Shrink-wrapped pallet loads slide past the flared wing at one corner of a transfer car, and this part is the face that they touch. It covers a steel frame from 671 to 2709 mm above the floor. Measured from the wing's root, the frame ends 210 mm out, and the first 6 mm must stay free. Five rails behind take M5 screws 50 mm out, at heights of 690 to 2690 mm in steps of 500. The outer post takes M5 screws 190 mm out, at 730, 1190, 1690, 2190 and 2650 mm. A photo-eye looks through 130 mm out and 686 mm up. A skewed pallet may press with 2.5 kN at the height of the lowest rail. Nothing may catch the film. Thirty a year; the hall is damp.

Film tears on edges and screw heads, so the face has to be smooth and unbroken over its full height. I make it as one board of 15 mm film-faced plywood, 2038 x 204 mm. The facing slides well and sheds damp, and a dent does not turn into a sharp burr as it would in sheet steel. The cut edges, the notch and the screw holes have no facing and would soak up the hall's damp, so I have them sealed with edge paint before the board is fitted.

Ten M5 screws hold it, five into the rails and five into the post, all countersunk flush with the face. The pallet presses where the lowest rail stands right behind the board, so the plywood hardly bends.

The photo-eye's beam passes only 15 mm above the lower edge. A closed hole would leave a weak sliver there, so I rout an open notch, 30 mm wide and 30 mm deep with a round end.

The router cuts outline, notch and holes and rounds the edges of the face in one setting.

A skewed load drags its film over the edge at the wing's root, and a square edge would catch it. So all edges of the face, the notch's too, are rounded to a radius of 3 mm. The rounding cuts through the facing, so it is sanded smooth and gets the edge paint as well.

The model, in CadQuery:

```python
"""Far wing panel. X runs down from 1690 mm above the floor, so the notch at +X lies at the lower edge; Y runs out from the wing's root, and Z from the frame toward the load."""

import math
import cadquery as cq

BOTH = (1, -1)
CLEAR = {4: 4.5, 5: 5.5, 6: 6.6, 8: 9, 10: 11, 12: 13.5, 16: 17.5}  # ISO 273 clearance holes
GUARD_TUBE = (50, 40, 5, 8)
RAIL_Z = range(690, 2691, 500)
GUARD_MID = RAIL_Z[2]
PANEL_T = 15
EDGE_R = 3  # round the face, for the film; all cut edges and holes are sealed with edge paint
PANEL_H = 1018
WING_W = 210
WING_GAP = 6
WING_RAIL_SCREW, WING_POST_SCREWS = 50, (-960, -500, 0, 500, 960)
LANE_BEAM_Z, LANE_EYE_Y = 686, (150, 130)  # the overhang beam meets a pallet's cross boards, which have no gap; its place along the near and the far wing
EYE_WINDOW = 30
LANE_EYES = [(y, s * (LANE_BEAM_Z - GUARD_MID)) for y, s in zip(LANE_EYE_Y, BOTH)]


def countersunk(plane, m, points, head=2.24):
    """Clearance holes for ISO 10642 screws."""
    return plane.pushPoints(points).cskHole(CLEAR[m], head * m, 90)


WING_POST_Y = WING_W - GUARD_TUBE[1] / 2
WING_HOLES = [(WING_RAIL_SCREW, z - GUARD_MID) for z in RAIL_Z] + [(WING_POST_Y, z) for z in WING_POST_SCREWS]
eye = LANE_EYES[1]

y, x = eye
window = (
    cq.Workplane("XY", origin=(x + math.copysign(EYE_WINDOW / 2, x), y, 0))
    .slot2D(2 * EYE_WINDOW, EYE_WINDOW)
    .extrude(PANEL_T)
)
panel = (
    cq.Workplane("XY", origin=(0, WING_GAP, 0))
    .box(2 * PANEL_H + 2, WING_W - WING_GAP, PANEL_T, centered=(True, False, False))
    .cut(window)
    .faces(">Z")
    .edges()
    .fillet(EDGE_R)
)
panel = countersunk(
    panel.faces(">Z").workplane(origin=(0, 0, PANEL_T)),
    5,
    [(z, w) for w, z in WING_HOLES],
)

result = panel
```
